Design the pinion of a hand winch, which is also the nut of its load brake. Under load it screws along its shaft and clamps the brake.

- Datum: the back of a pressure washer, 2.3 mm thick with a 26.15 mm hole, which the pinion carries and pushes away from itself. Positions run from there into the pinion, brake shut.
- Shaft: 18.9 mm plain to 10 mm; thread Tr18, lead 10, five starts, right hand, from 16 to 28 mm.
- Gear: 43 teeth, module 3, 20°, unshifted, from 3.7 to 9.7 mm. Centres 82.8 mm; ratio about 3.9.
- The drum's flange begins at 11.7 mm and comes within 14.3 mm of the pinion's axis.
- Opening the brake moves the pinion 0.5 mm inward. A quarter-circle dog on a collar, 24 mm across and reaching from 29 to 33 mm, must then stop it by its side.
- Torque 55 Nm, clamping force 4.3 kN.
- 30,000 a year.

43/3.9 gives 11 teeth. Unshifted, so few would be undercut, and the centres are 1.8 mm wider than standard anyway, so I shift the profile by 0.6 module. The tips are turned to 41.6 mm to keep a land on them.

The toothed part is 10 mm wide, so it covers the gear and ends short of the flange, even 0.5 mm further in. Behind it, a 24 mm hub passes under the flange's edge with 2.3 mm to spare. The hub and the 26 mm washer spigot both lie below the 29.1 mm root circle, so a hob runs clear at each end.

Under the teeth, a plain 19 mm bore rides on the shaft and carries the gear's side load. The thread sits in the hub. Its last 4 mm is milled to a quarter-circle dog.

The material is 16MnCr5. The washer is brazed on, then the toothed end is case hardened to 58 HRC while the thread stays soft. The plain bore is ground afterwards, and the part is zinc plated.

The model, in CadQuery:

```python
"""Pinion."""

from math import acos, asin, cos, degrees, pi, radians, sin, sqrt, tan
import cadquery as cq

MODULE, PRESSURE_ANGLE = 3, 20
PINION_TEETH, PINION_SHIFT, PINION_THINNING = 11, 0.6, 0.1
PINION_D = 41.6  # the tips are turned back to a land of 0.4 modules
SEAT_D = 19
FILLET = 0.8
LEAD = 10
STARTS = 5
THREAD_DEPTH = 1.25
THREAD_TIP = 0.65
WASHER_SEAT = (26, 2)  # the washer sits on a spigot of the pinion
PINION_T, PINION_L, PINION_BORE, NUT_START = 10, 32, 16, 13  # a plain bore under the teeth, the thread in the hub
THREAD_LEAD_IN = (SEAT_D - PINION_BORE) / 2
RELIEF_L = 6
RELEASE, DOG_H = 0.5, 4  # after this travel, dogs on pinion and collar meet side to side, with their ends still free
COLLAR_D = 24
BACK_OFF = 360 * RELEASE / LEAD


def polar(r, angle):
    return (r * cos(radians(angle)), r * sin(radians(angle)))


def gear_outline(teeth, shift, thinning, outside):
    """Involute teeth, the first centred on +x."""
    alpha, pitch_r = radians(PRESSURE_ANGLE), MODULE * teeth / 2
    base, root, tip = pitch_r * cos(alpha), pitch_r + MODULE * (shift - 1.25), outside / 2
    half = (MODULE * (pi / 2 + 2 * shift * tan(alpha)) - thinning) / (2 * pitch_r) + tan(alpha) - alpha
    flank = [
        (r, degrees(half - tan(acos(base / r)) + acos(base / r)))
        for r in (base + (tip - base) * (k / 6) ** 1.5 for k in range(7))
    ]
    foot, land = flank[0][1], flank[-1][1]

    # root fillets, between the radial foot of each flank and the root circle
    root_fillet = 0.3 * MODULE
    fillet_r = sqrt((root + root_fillet) ** 2 - root_fillet**2)
    fillet_angle = degrees(asin(root_fillet / (root + root_fillet)))

    step = 360 / teeth
    outline = cq.Workplane("XY").moveTo(*polar(fillet_r, -foot))
    for k in range(teeth):
        mid = step * k
        outline = (
            outline.lineTo(*polar(base, mid - foot))
            .spline([polar(r, mid - a) for r, a in flank[1:]], includeCurrent=True)
            .threePointArc(polar(tip, mid), polar(tip, mid + land))
            .spline([polar(r, mid + a) for r, a in flank[-2::-1]], includeCurrent=True)
            .lineTo(*polar(fillet_r, mid + foot))
            .tangentArcPoint(polar(root, mid + foot + fillet_angle), relative=False)
            .threePointArc(polar(root, mid + step / 2), polar(root, mid + step - foot - fillet_angle))
            .tangentArcPoint(polar(fillet_r, mid + step - foot), relative=False)
        )
    return outline.close()


def thread_grooves(root_r, start, end, phase):
    """The grooves of the brake thread from z = start to end; they open inward."""
    top, spread = root_r - (THREAD_DEPTH + 0.1), THREAD_TIP / 2 + (THREAD_DEPTH + 0.1) * tan(radians(15))
    groove = (
        cq.Workplane("XZ")
        .polyline([(root_r, -THREAD_TIP / 2), (top, -spread), (top, spread), (root_r, THREAD_TIP / 2)])
        .close()
        .sweep(cq.Workplane(obj=cq.Wire.makeHelix(LEAD, LEAD, root_r)), isFrenet=True)
    )
    return [
        groove.rotate((0, 0, 0), (0, 0, 1), phase + 360 * s / STARTS).translate((0, 0, start - LEAD / 4 + LEAD * k))
        for k in range(int((end - start) / LEAD + 1.4))
        for s in range(STARTS)
    ]


def round_dog():
    """What is milled from the end of a hub, above z = 0, to leave a dog in the first quadrant."""
    return (
        cq.Workplane("XY")
        .circle(COLLAR_D / 2)
        .extrude(DOG_H)
        .cut(cq.Workplane("XY").box(COLLAR_D, COLLAR_D, DOG_H, centered=False))
    )


(spigot, spigot_l), nut_end = WASHER_SEAT, PINION_L - DOG_H
phase = 180 / STARTS + 360 * (NUT_START - PINION_T - RELIEF_L) / LEAD + BACK_OFF - 180

# teeth, hub and spigot
pinion = (
    gear_outline(PINION_TEETH, PINION_SHIFT, PINION_THINNING, PINION_D)
    .extrude(PINION_T)
    .union(cq.Workplane("XY").circle(COLLAR_D / 2).extrude(PINION_L))
    .union(cq.Workplane("XY").circle(spigot / 2).extrude(-spigot_l))
)
pinion = (
    pinion.edges("%CIRCLE")
    .filter(lambda e: abs(e.radius() - COLLAR_D / 2) < 0.01 and abs(e.Center().z - PINION_T) < 0.01)
    .fillet(FILLET)
)

# stepped bore
bore = (
    cq.Workplane("XZ")
    .polyline([
        (0, -spigot_l),
        (SEAT_D / 2, -spigot_l),
        (SEAT_D / 2, NUT_START),
        (PINION_BORE / 2, NUT_START + THREAD_LEAD_IN),
        (PINION_BORE / 2, nut_end - THREAD_LEAD_IN),
        (SEAT_D / 2, nut_end),
        (SEAT_D / 2, PINION_L),
        (0, PINION_L),
    ])
    .close()
    .revolve(360, (0, 0, 0), (0, 1, 0))
)
pinion = pinion.cut(bore)

for groove in thread_grooves(PINION_BORE / 2 + THREAD_DEPTH, NUT_START, nut_end, phase):
    pinion = pinion.cut(groove)

pinion = pinion.cut(round_dog().translate((0, 0, nut_end)))

result = pinion
```
